Close a robot vacuum's two air chambers from above and carry its blower. Datum: floor under centre; x left, y rearward, z up.

Chamber walls end at z 33, under 1.5 mm foam. Outer corners: (-46,-30.5), (44,-30.5), (44,-20), (68,-20), (68,55), (-46,55). Suction channel: (-44,-28.5), (42,-28.5), (42,-18), (4,4), (4,52.8), (-44,52.8); floor z 14.5, rising from y 5 to z 21 at y 53. Keep its section at 600-750 mm².

Screw posts, z 34: (-50.5,-12), (-50.5,42), (0,-35), (84,32.5), (118,75). Blower, 120 g: inlet 26 mm at (40,16), underside z 37.35 on a 2 mm foam ring, ears z 45 at (2,28), (20,-16), (63,-12); outlet y 38.9-51.7, its end at x 75, 5 mm inside the exhaust duct.

The exhaust duct, open below, stands at z 36. Front wall: (70,38.5), (93.5,38.5), (102.9,47.9), (127,47.9); rear: (70,52.1), (89.8,52.1), (100,62.3), (112,62.3); mouth 28 mm wide, radius 143.5, 114° left of ahead. Behind y 55, a drawer bay needs a front wall to z 61. Suction 3 kPa; 60,000 yearly.

Roof, blower seat, exhaust floor and bay wall all meet at one level, so a single ABS moulding replaces four pieces and their joints. Its base is a plate 2 mm thick at z 34 to 36. That leaves 1 mm for the 1.5 mm foam, a squeeze of one third. Full suction in both chambers would press it down with 3 kPa x 8,500 mm² = 26 N, which helps the seal.

A flat roof would leave the front of the channel almost 20 mm high, and the air would slow down there. So the roof is sunk: z 22.5 at the front, 27.5 at y 4 and 33.5 at y 50. The channel is then 8 mm high where it is 86 mm wide, and about 13 mm where it is 48 mm wide, and its section stays between about 620 and 710 mm².

Three bosses of 6 mm lift the blower's ears to z 45. A low sill closes the gap under its outlet, and the rear wall rises to z 61.

The model, in FreeCAD:

```python
"""Duct cover. Roof of the suction channel and the plenum, seat of the blower, and floor of the exhaust."""

import math
import FreeCAD as App
import Part
from FreeCAD import Vector

DRAFT = 0.6  # on walls, ribs and bosses
THIN = 1.6  # ribs and small housings
CORNER = 1  # radius of the inside corners between walls
SCREW_PILOT = 2.3
SCREW_CLEAR = 3.3
BOSS = 6
BODY_R = 151.5
GRILLE_ANGLE = 110
MOUTH_Y = (-27, -19)
COVER_Z = 34
COVER_T = 2
COVER_TOP = COVER_Z + COVER_T
DUCT_X, DUCT_FRONT, PORT_WALL = (-46, 68), MOUTH_Y[0] - 3.5, (52.8, 55)
DUCT_BOX = [(DUCT_X[0], DUCT_FRONT), (44, DUCT_FRONT), (44, -20), (DUCT_X[1], -20), (DUCT_X[1], PORT_WALL[1]), (DUCT_X[0], PORT_WALL[1])]
SUCTION = [(-44, DUCT_FRONT + 2), (42, DUCT_FRONT + 2), (42, -18), (4, 4), (4, PORT_WALL[0]), (-44, PORT_WALL[0])]
ROOF = [(-18, 22.5), (4, 27.5), (50, 33.5)]  # (y, z): the channel's roof keeps its section nearly even, so that grit doesn't settle
COVER_SCREWS, EXHAUST_SCREWS = [(-50.5, -12), (-50.5, 42), (0, DUCT_FRONT - 4.5)], [(84, 32.5), (118, 75)]
BLOWER_AT = (40, 16)
BLOWER_Z = 37.35
BLOWER_INLET = 26
BLOWER_EARS, BLOWER_EAR_Z = [(-38, 12), (-20, -32), (23, -28)], 45
EXHAUST_X = 70
EXHAUST_Y = (38.5, 52.1)
EXHAUST_MOUTH = 28
EXHAUST_R = (138, 143.5)
EXHAUST_ANGLE = GRILLE_ANGLE + 4
EXHAUST_BENDS = [(93.5, EXHAUST_Y[0]), (102.9, 47.9), (127, 47.9)], [(112, 62.3), (100, 62.3), (89.8, EXHAUST_Y[1])]  # its front and rear wall step round the wheel
BOX_TOP = 61


def shifted(points, by):
    return [(by[0] + x, by[1] + y) for x, y in points]


def round_the_wall(angle, r, along=0):
    place = App.Rotation(Vector(0, 0, 1), angle).multVec(Vector(along, -r, 0))
    return place.x, place.y


def corners(points):
    """Each point between its two neighbours."""
    return zip(points[-1:] + points[:-1], points, points[1:] + points[:1])


def grown(points, by):
    """The counterclockwise outline with its sides and rounded corners moved outward."""
    moved = []
    for a, b, c in corners(points):
        u = Vector(b[0] - a[0], b[1] - a[1], 0).normalize()
        v = Vector(c[0] - b[0], c[1] - b[1], 0).normalize()
        k = by / (1 + u.dot(v))
        turn = 1 if u.cross(v).z > 0 else -1
        moved.append((b[0] + k * (u.y + v.y), b[1] - k * (u.x + v.x), *[r + turn * by for r in b[2:]]))
    return moved


def polygon(points, z=0):
    """A wire through the points; a third number rounds that corner."""
    bends = []
    for a, b, c in corners(points):
        at = Vector(b[0], b[1], z)
        if len(b) > 2:
            r = b[2]
            back = (Vector(a[0], a[1], z) - at).normalize()
            ahead = (Vector(c[0], c[1], z) - at).normalize()
            half = back.getAngle(ahead) / 2
            reach = r / math.tan(half)
            middle = at + (back + ahead).normalize() * (r / math.sin(half) - r)
            bends.append((at + back * reach, middle, at + ahead * reach))
        else:
            bends.append((at, None, at))
    edges = []
    for last, (start, middle, end) in zip(bends[-1:] + bends[:-1], bends):
        edges.append(Part.LineSegment(last[2], start).toShape())
        if middle is not None:
            edges.append(Part.Arc(start, middle, end).toShape())
    return Part.Wire(edges)


def rectangle(x0, x1, y0, y1):
    return [(x0, y0), (x1, y0), (x1, y1), (x0, y1)]


def link(width, a, b, z):
    """A round-ended bar between two points."""
    a, b = Vector(a[0], a[1], z), Vector(b[0], b[1], z)
    ahead = (b - a).normalize() * (width / 2)
    side = Vector(-ahead.y, ahead.x, 0)
    return Part.Wire([
        Part.LineSegment(a - side, b - side).toShape(),
        Part.Arc(b - side, b + ahead, b + side).toShape(),
        Part.LineSegment(b + side, a + side).toShape(),
        Part.Arc(a + side, a - ahead, a - side).toShape(),
    ])


def drafted(points, z0, z1):
    """The outline at z0, drawn up or down to z1; it narrows on the way by the draft angle."""
    narrowing = abs(z1 - z0) * math.tan(math.radians(DRAFT))
    return Part.makeLoft([polygon(points, z0), polygon(grown(points, -narrowing), z1)], True, True)


def slab(wire, height):
    """A straight extrusion."""
    return Part.Face(wire).extrude(Vector(0, 0, height))


def cones(d, z0, z1, places):
    """Round solids, d across at z0, that narrow toward z1."""
    h = abs(z1 - z0)
    return [Part.makeCone(d / 2, d / 2 - h * math.tan(math.radians(DRAFT)), h, Vector(x, y, z0), Vector(0, 0, z1 - z0)) for x, y in places]


def coved(solid, z):
    """A wall on a floor at height z, with a fillet round its foot."""
    floor = Part.makeBox(2 * BODY_R, 2 * BODY_R, 2, Vector(-BODY_R, -BODY_R, z - 2))
    wall = floor.fuse(solid).removeSplitter()
    foot = [e for e in wall.Edges if all(abs(v.Z - z) < 1e-4 for v in e.Vertexes) and e.Length < 2 * BODY_R - 1]
    return wall.makeFillet(CORNER, foot)


def across(points, x0, x1):
    """An outline in (y, z), extruded from x0 to x1."""
    face = Part.Face(polygon(points))
    face.Placement = App.Placement(Vector(x0, 0, 0), App.Rotation(Vector(1, 1, 1), 120))
    return face.extrude(Vector(x1 - x0, 0, 0))


def exhaust_outline(grow):
    """The exhaust passage in plan, from the blower's outlet to the left grille."""
    mouth = [round_the_wall(EXHAUST_ANGLE, r, way * EXHAUST_MOUTH / 2) for r, way in ((EXHAUST_R[0], -1), (EXHAUST_R[1] - grow, -1), (EXHAUST_R[1] - grow, 1), (EXHAUST_R[0], 1))]
    x = EXHAUST_X + grow
    return grown([(x, EXHAUST_Y[0]), *EXHAUST_BENDS[0], *mouth, *EXHAUST_BENDS[1], (x, EXHAUST_Y[1])], grow)


def exhaust_lug():
    """The corner beside the blower's outlet, with the front exhaust screw's ear."""
    x, y = EXHAUST_SCREWS[0]
    left, rear = DUCT_X[1] - 2, EXHAUST_Y[1] + THIN
    return [(left, y - 3.5), (x + 3.5, y - 3.5, 3.5), (x + 3.5, EXHAUST_Y[0] + 0.5, 3.5), (x - 4, EXHAUST_Y[0] + 0.5), (x - 4, rear), (left, rear)]


def trough():
    """The sunken roof of the suction channel."""
    side_view = [(DUCT_FRONT, ROOF[0][1]), *ROOF, (ROOF[-1][0] + 0.5, COVER_TOP + 1), (DUCT_FRONT, COVER_TOP + 1)]
    return across(side_view, *DUCT_X).common(drafted(grown(SUCTION, -1.4), COVER_Z, ROOF[0][1] - 1))


def trough_hollow():
    """The hollow in the sunken roof, with a fillet round its floor."""
    front, middle, rear = shifted(ROOF, (0, COVER_T))
    top = COVER_TOP + 3
    side_view = [(DUCT_FRONT, front[1]), (*front, 20), (*middle, 20), rear, (rear[0], top + 1), (DUCT_FRONT, top + 1)]
    plan = [(x, y, 2) for x, y in grown(SUCTION, -3.2)]
    hollow = across(side_view, *DUCT_X).common(drafted(plan, top, ROOF[0][1])).Solids[0]
    floor_edges = []
    for face in hollow.Faces:
        u0, u1, v0, v1 = face.ParameterRange
        if abs(face.normalAt((u0 + u1) / 2, (v0 + v1) / 2).z) < 0.1:
            floor_edges += [e for e in face.Edges if max(v.Z for v in e.Vertexes) < COVER_TOP]
    return hollow.makeFillet(CORNER, floor_edges)


ears = shifted(BLOWER_EARS, BLOWER_AT)

outlines = [
    polygon(exhaust_outline(THIN), COVER_Z),
    polygon(exhaust_lug(), COVER_Z),
    link(7, EXHAUST_SCREWS[1], (EXHAUST_SCREWS[1][0] + 1.3, EXHAUST_SCREWS[1][1] - 3), COVER_Z),
]
outlines += [link(7.6, p, (p[0] * 0.85, p[1] * 0.85 if p[0] == 0 else p[1]), COVER_Z) for p in COVER_SCREWS]
cover = slab(polygon(DUCT_BOX, COVER_Z), COVER_T)
cover = cover.fuse([slab(outline, COVER_T) for outline in outlines]).removeSplitter()
cover = cover.cut(Part.makeCylinder(BLOWER_INLET / 2 + 0.3, COVER_T, Vector(*BLOWER_AT, COVER_Z)))

cover = cover.fuse(trough()).removeSplitter()
cover = cover.cut(trough_hollow().cut(cones(BOSS + 0.4, ROOF[0][1], COVER_TOP, ears)))  # two of the blower's bosses stand in it

wall = coved(drafted(rectangle(*DUCT_X, *PORT_WALL), COVER_Z + 1, BOX_TOP), COVER_TOP)  # closes the front of the bay
wall = wall.common(slab(polygon(DUCT_BOX, COVER_TOP), BOX_TOP - COVER_TOP))
cover = cover.fuse(wall).removeSplitter()

sill = slab(polygon(rectangle(EXHAUST_X, EXHAUST_X + 2, EXHAUST_Y[0] + 0.2, EXHAUST_Y[1] - 0.2), COVER_TOP), BLOWER_Z - 0.1 - COVER_TOP)  # sill under the blower's outlet
cover = cover.fuse([sill] + cones(BOSS, COVER_TOP, BLOWER_EAR_Z, ears)).removeSplitter()

cover = cover.cut(cones(SCREW_PILOT, BLOWER_EAR_Z, COVER_TOP, ears[::2]))
cover = cover.cut(cones(SCREW_PILOT, BLOWER_EAR_Z, ROOF[0][1] + 3, ears[1:2]))
cover = cover.cut([Part.makeCylinder(SCREW_CLEAR / 2, COVER_T, Vector(x, y, COVER_Z)) for x, y in COVER_SCREWS + EXHAUST_SCREWS])

result = cover.removeSplitter()
Part.show(result)
```
